Centre body of a spraying hexacopter. It joins six arms, four legs and the electronics. Datum: hub axis, arms' plane z = 0, nose toward −y. 400 a year.

- Arms: 40 mm tubes every 60° from +x, reaching in to 110 mm from the axis. Each lifts 94 N at 702 mm.
- Each arm is held by an upright M4 bolt in a 6 mm sleeve, 150 mm out, seats at z ±23.7. A collar with a 43.8 × 5 mm spigot is bonded round the tube, its shoulder 190 mm out.
- Legs, under z = −40: M5 at x ±95.6, y ±61 and ±79; x ±128.6, y ±47 and ±93. 1.2 kN each.
- Deck on z = +40 and board cover under z = −40: four M4 each, 84 mm out at 30, 150, 210, 330°.
- Canopy on z = +40: M4 at the same angles 152 mm out, and at 75, 105, 255, 285° 178 mm out.
- A 124 mm board sits in the bottom; 7 mm leads run from it into the arms.
- Nose camera: two M4, x ±28, z +16. Tail lamp: 11.8 mm stem, z +16. Spray and washing.
- Three 2.5 mm leads enter through the upper rim, in slide-in grommets for 6 mm notches, axes at z +35: the camera's in the nose wall at x = 0, the satellite antennas' in the +x wall at y +14 and in the −x wall at y −14.

Six sockets, many bosses and 400 a year point to one injection moulding in PA6-GF30. A 2.5 mm web lies in the arms' plane, with outer walls, 3.2 mm thick at the web, and ribs above and below, so the tool opens straight up and down.

Sockets would need slanted slides. Instead each is moulded as a row of troughs open upward, and its cross walls are drilled afterwards, to 40.3 mm where the tube passes. Opposite sockets are drilled in line, which keeps opposite arms straight.

At the wall an arm brings 94 × 0.512 = 48 N m. The tube sits 80 mm deep, so the socket takes that as a couple of roughly 0.9 kN. The bolt's hole is 5.95 mm, a press fit for its sleeve.

The middle is a 140 mm well for the board, with full-height walls on which a cover can seal. Leg screws go into M5 inserts, in bosses tied by full-height ribs to each other and to the outer wall. Most inside corners are rounded by 1.25 mm.

The part in build123d (millimetres):

```python
"""Hub."""

import functools
import math
from build123d import *

ARM_Z = 558  # the arms' axes over the floor
ARM_ANGLES = range(0, 360, 60)
DRAFT = 0.6
CLEAR_M4 = 4.5
HUB_FLAT, HUB_FLAT_HALF, HUB_NOTCH_R = 190, 42, 166
HUB_HALF = 40
HUB_WALL, HUB_WEB = 3.2, 2.5
HUB_ROUND = HUB_WEB / 2  # in the inside corners of walls, ribs, bosses and sockets
WELL_D = 140  # wiring well
RIB, RIB_TOP, RING_RIBS, SPOKE_ANGLES = 2.0, 32, (102, 132), range(15, 90, 30)  # the spokes of one quarter
SOCKET_BORE = 40.3
SOCKET_FLOOR = 110
LEAD_HOLE = 25
SOCKET_POCKETS = [(73.5, 108, LEAD_HOLE), (110.5, 148.4, SOCKET_BORE), (151.6, 186.6, SOCKET_BORE)]
SOCKET_CONE = (105, 110)  # from, to: underneath, the socket's floor follows the drill's point
COLLAR_SEAT_D = 44
COLLAR_SEAT = 5
HUB_BOLT_R, BOLT_SEAT = 150, 23.7
CRUSH_SEAT = 5.95
BOSS_D = 10
INSERT_SIZES = {4: (5, 8), 5: (6, 10)}  # by the thread: diameter and length
CANOPY_SCREW_RINGS = [(152, (30, 150, 210, 330)), (178, (75, 105, 255, 285))]
DECK_SCREW_R, DECK_SCREW_ANGLES = 84, (30, 150, 210, 330)
WALL_HOLE_Z, STATUS_HOLE = 16, 12  # the lamp's plug passes its hole
NOTCH_Z = 35
NOTCH_W = 6
AERIAL_Y = 14  # beside the arm
INNER_D = 40
SKID_X = 302
FOAM_D = 50
LEG_Y = 70
LEG_SPLAY = 20
SEAT_BOSS_D = 12
SEAT_RIB = 2.4
SEAT_SCREWS = [(-27, -9), (-27, 9), (6, -23), (6, 23)]  # outward and along the skid
BRACKET_SCREW_X = 28
SKID_Z = FOAM_D / 2
HUB_NOSE = HUB_FLAT * math.sin(math.radians(60)) + HUB_FLAT_HALF * math.cos(math.radians(60))
SOCKET_STOP = 0.3 * (SOCKET_BORE - INNER_D)  # a tube would stop so far down the drill's cone
CUT = Mode.SUBTRACT
ALONG_X = Rot(0, 90, 0)


def lean(depth, angle=DRAFT):
    return depth * math.tan(math.radians(angle))


def polar(r, angle):
    return r * math.cos(math.radians(angle)), r * math.sin(math.radians(angle))


def leg_x(z):
    return SKID_X - lean(z - SKID_Z, LEG_SPLAY)


def round_body(profile):
    with BuildPart(mode=Mode.PRIVATE) as body:
        with BuildSketch(Plane.XZ):
            Polygon(*profile, align=None)
        revolve(axis=Axis.Z)
    return body.part


def turned(profile, at=Location(), mode=Mode.ADD):
    """A section [(r, z), ...] revolved about the z of its place."""
    add(at * round_body(profile), mode=mode)


def rod(a, b, d, d_end=None, mode=Mode.ADD):
    """A cylinder or cone from point a to point b."""
    way = Vector(b) - Vector(a)
    turned([(0, 0), (d / 2, 0), ((d_end or d) / 2, way.length), (0, way.length)], Plane(a, z_dir=way).location, mode)


def drill_body(at, along, d, depth):
    """A drilled hole, of full diameter to its depth, with the drill's point."""
    return Plane(at, z_dir=along).location * round_body([(0, -1), (d / 2, -1), (d / 2, depth), (0, depth + 0.3 * d)])


def inset(points, by):
    """An anticlockwise polygon with every side moved inward."""
    out = []
    for before, here, after in zip(points[-1:] + points, points, points[1:] + points[:1]):
        a, b = (Vector(here) - Vector(before)).normalized(), (Vector(after) - Vector(here)).normalized()
        p = Vector(here) + Vector(-a.Y - b.Y, a.X + b.X) * (by / (1 + a.dot(b)))
        out.append((p.X, p.Y))
    return out


def drafted(points, z0, z1, angle=DRAFT):
    """A prism on a polygon that narrows from z0 to z1."""
    foot, head = [[(x, y, z) for x, y in ring] for ring, z in ((points, z0), (inset(points, lean(abs(z1 - z0), angle)), z1))]
    sides = [(foot[k - 1], foot[k], head[k], head[k - 1]) for k in range(len(points))]
    return Solid(Shell([Face(Wire.make_polygon(corners)) for corners in (foot, head, *sides)]))


def oblong(x0, x1, y0, y1):
    return [(x0, y0), (x1, y0), (x1, y1), (x0, y1)]


def rib(a, b, z0, z1, t=RIB, angle=DRAFT):
    way = Vector(b) - Vector(a)
    return Pos(*a) * Rot(0, 0, math.degrees(math.atan2(way.Y, way.X))) * drafted(oblong(0, way.length, -t / 2, t / 2), z0, z1, angle)


def inside_corners(part, least=20):
    """The edges at which two faces meet in a hollow of at least so many degrees."""
    sides = {}
    for face in part.faces():
        for edge in face.edges():
            sides.setdefault(edge, []).append((face.normal_at(edge @ 0.5), edge % 0.5))
    return ShapeList(edge for edge, pair in sides.items() if len(pair) == 2 and pair[1][0].cross(pair[0][0]).dot(pair[0][1]) > math.sin(math.radians(least)))


def hub_outline(by=0.0):
    points = []
    for a in ARM_ANGLES:
        points += [(v.X, v.Y) for v in (Vector(HUB_FLAT, side * HUB_FLAT_HALF).rotate(Axis.Z, a) for side in (-1, 1))]
        if (a + 30) % 180 != 90:
            points.append(polar(HUB_NOTCH_R, a + 30))
    return inset(points, by)


def bolt_column(end_d, middle_d):
    return Pos(HUB_BOLT_R, 0) * round_body([(0, -BOLT_SEAT), (end_d / 2, -BOLT_SEAT), (middle_d / 2, 0), (end_d / 2, BOLT_SEAT), (0, BOLT_SEAT)])


def socket_blank():
    """Round below the web and square above it: the lead's way, and the tube's socket."""
    small, big = LEAD_HOLE / 2 + HUB_WEB, SOCKET_BORE / 2 + HUB_WALL
    start, step, end = WELL_D / 2 - HUB_WALL, SOCKET_POCKETS[1][0] - HUB_WALL, HUB_FLAT - HUB_WALL / 2
    with BuildPart(mode=Mode.PRIVATE) as p:
        turned([(0, start), (small, start), (small, SOCKET_CONE[0]), (big, SOCKET_CONE[1]), (big, end), (0, end)], Rot(180, 0, 0) * ALONG_X)
        split(bisect_by=Plane.XY, keep=Keep.BOTTOM)
        add([drafted(oblong(x0, end, -r - 0.3, r + 0.3), 0, r + 0.15) for x0, r in ((start, small), (step, big))])
    return p.part


def socket_pocket(x0, x1, d):
    """A trough along an arm, open upward, with round corners and stock for the drill."""
    r, top = d / 2 - 0.3, HUB_HALF + 1
    side = polar(r, -DRAFT)
    with BuildPart(mode=Mode.PRIVATE) as p:
        with BuildSketch(Plane.YZ):
            with BuildLine():
                floor = ThreePointArc((-side[0], side[1]), (0, -r), side)
                Polyline(floor @ 1, (side[0] + lean(top - side[1]), top), (-side[0] - lean(top - side[1]), top), floor @ 0)
            make_face()
        extrude(amount=HUB_FLAT)
        add(drafted(oblong(x0 - lean(top), x1 + lean(top), -d, d), top, -d), mode=Mode.INTERSECT)
        rod((HUB_BOLT_R, 0, -d), (HUB_BOLT_R, 0, top + 1), BOSS_D + 0.4, BOSS_D + 0.4 - 2 * lean(d + top + 1), CUT)
        ends = p.edges().filter_by(Plane.XY, reverse=True).filter_by(lambda edge: abs(edge.center().Y) > BOSS_D or abs(edge.center().X - HUB_BOLT_R) > BOSS_D)
        fillet(ends, HUB_ROUND)
    return p.part


CANOPY_SCREWS = [polar(r, a) for r, angles in CANOPY_SCREW_RINGS for a in angles]
DECK_SCREWS = [polar(DECK_SCREW_R, a) for a in DECK_SCREW_ANGLES]
LEG_CORNERS = [(sx, sy) for sx in (1, -1) for sy in (-1, 1)]
LEG_SCREWS = [[(sx * (leg_x(ARM_Z - HUB_HALF) + u), sy * LEG_Y + v) for u, v in SEAT_SCREWS] for sx, sy in LEG_CORNERS]
NOTCHES = [Rot(0, 0, a) * Pos(r - lean(NOTCH_Z), y, NOTCH_Z) for a, r, y in ((-90, HUB_NOSE, 0), (180, HUB_FLAT, AERIAL_Y), (0, HUB_FLAT, AERIAL_Y))]
HUB_HOLES = [*[((*polar(HUB_BOLT_R, a), BOLT_SEAT), (0, 0, -1), CRUSH_SEAT, 2 * BOLT_SEAT + 1) for a in ARM_ANGLES],
             *[((x, -HUB_NOSE, WALL_HOLE_Z), (0, 1, 0), CLEAR_M4, HUB_WALL + 1) for x in (-BRACKET_SCREW_X, BRACKET_SCREW_X)],
             ((0, HUB_NOSE, WALL_HOLE_Z), (0, -1, 0), STATUS_HOLE, HUB_WALL + 1)]
SOCKET_HOLES = [((s * HUB_FLAT, 0, 0), (-s, 0, 0), d, depth) for s in (1, -1)
                for d, depth in ((COLLAR_SEAT_D, COLLAR_SEAT + 0.5), (SOCKET_BORE, HUB_FLAT - SOCKET_FLOOR - SOCKET_STOP), (LEAD_HOLE, HUB_FLAT - WELL_D / 2 + 3))]


def notch(x0, x1, wide):
    """A round-bottomed slot from a lead's axis up to the hub's rim."""
    with BuildPart(mode=Mode.PRIVATE) as p:
        with BuildSketch(Plane.YZ.offset(x0)):
            Circle(wide / 2)
            Trapezoid(wide, HUB_HALF - NOTCH_Z, 93, align=(Align.CENTER, Align.MIN))
        extrude(amount=x1 - x0)
    return p.part


def seat_ribs():
    """Full-height ribs that tie a leg's four bosses to each other and to the wall, and on which its seat bears; lower ones run on to the ribs inside."""
    side, rear, fore, aft = LEG_SCREWS[1]
    cross, past = (fore[0], rear[1]), lean(RIB_TOP)
    ring = (polar(RING_RIBS[0], SPOKE_ANGLES[0])[0] - polar(side[1], 30)[1]) / polar(1, 30)[0]
    full = [(side, (HUB_FLAT, side[1])), (rear, cross), (cross, polar(HUB_NOTCH_R, 30)), (fore, aft), (aft, (HUB_FLAT, aft[1]))]
    ties = [(side, (ring - past, side[1])), (rear, (rear[1] - past, rear[1])), (fore, (fore[0], lean(fore[0], SPOKE_ANGLES[0]) - past))]
    return [rib(*run, 0, -HUB_HALF, SEAT_RIB) for run in full] + [rib(*run, 0, -RIB_TOP) for run in ties]


HUB_BOSSES = [(p, 1, 4) for p in CANOPY_SCREWS + DECK_SCREWS] + [(p, -1, 4) for p in DECK_SCREWS] + [(p, -1, 5) for p in sum(LEG_SCREWS, [])]


def hub_quarter():
    """The quarter toward +x and +y: a web at the arms' height with ribs above and below, and solid sockets, with their inside corners rounded."""
    low, boss_r = HUB_WEB / 2, {4: BOSS_D / 2, 5: SEAT_BOSS_D / 2}
    with BuildPart(mode=Mode.PRIVATE) as p:
        ribs = seat_ribs()
        for top, rings in ((RIB_TOP, RING_RIBS), (-RIB_TOP, RING_RIBS[:1])):
            ribs += [rib(polar(WELL_D / 2, a), polar(HUB_FLAT + 10, a), 0, top) for a in SPOKE_ANGLES]
            ribs += [rib(polar(r, a - 0.2), polar(r, a + SPOKE_ANGLES.step + 0.2), 0, top) for r in rings for a in (-SPOKE_ANGLES[0], *SPOKE_ANGLES)]
        add(ribs)
        add([Pos(*at) * round_body([(0, 0), (boss_r[m] + lean(HUB_HALF), 0), (boss_r[m], side * HUB_HALF), (0, side * HUB_HALF)]) for at, side, m in HUB_BOSSES if min(at) > 0])
        add([Rot(0, 0, a) * socket_blank() for a in ARM_ANGLES[:2]])
        add(drafted(hub_outline(HUB_WALL / 2), -HUB_HALF - 1, HUB_HALF + 1, 0), mode=Mode.INTERSECT)
        add([drafted(hub_outline(), 0, s * HUB_HALF) - drafted(hub_outline(HUB_WALL), s * low, s * (HUB_HALF + 1), -DRAFT) for s in (1, -1)])
        r, e = WELL_D / 2 + HUB_WALL, lean(HUB_HALF)
        turned([(0, -HUB_HALF), (r - e, -HUB_HALF), (r, 0), (r - e, HUB_HALF), (0, HUB_HALF)])
        Box(2 * HUB_FLAT, 2 * HUB_FLAT, 4 * HUB_HALF, align=(Align.MIN, Align.MIN, Align.CENTER), mode=Mode.INTERSECT)
        corners = inside_corners(p.part)
        fillet(corners - corners.filter_by(Plane.XY).filter_by(lambda edge: abs(edge.center().Z) > HUB_WEB), HUB_ROUND)
    return p.part


@functools.cache
def hub_moulding():
    """Four quarters, with the wiring well, six sockets and the bosses cored out."""
    low = HUB_WEB / 2
    with BuildPart() as p:
        add(hub_quarter())
        mirror(about=Plane.XZ)
        mirror(about=Plane.YZ)
        add([Rot(0, 0, a) * bolt_column(BOSS_D + 0.6, BOSS_D + 1.2) for a in ARM_ANGLES])
        r, e = WELL_D / 2, lean(HUB_HALF)
        cores = [round_body([(0, -HUB_HALF), (r + e, -HUB_HALF), (r, 0), (r + e, HUB_HALF), (0, HUB_HALF)])]
        troughs = [*[socket_pocket(*row) for row in SOCKET_POCKETS], bolt_column(CRUSH_SEAT - 0.3, CRUSH_SEAT - 0.8)]
        cores += [Rot(0, 0, a) * trough for a in ARM_ANGLES for trough in troughs]
        for at, side, m in HUB_BOSSES:
            r, seat = INSERT_SIZES[m][0] / 2, HUB_HALF - INSERT_SIZES[m][1]
            section = [(0, HUB_HALF), (r, HUB_HALF), (r, seat), (r - 0.2, seat), (r - 0.2 - lean(seat - low), low), (0, low)]
            cores.append(Pos(*at) * round_body([(x, side * z) for x, z in section]))
        add(cores + [place * notch(-HUB_WALL - 1, 1, NOTCH_W) for place in NOTCHES], mode=CUT)
    return p.part


with BuildPart() as p:
    add(hub_moulding())
    add([drill_body(*row) for row in HUB_HOLES] + [Rot(0, 0, a) * drill_body(*row) for a in ARM_ANGLES[:3] for row in SOCKET_HOLES], mode=CUT)

result = p.part
```
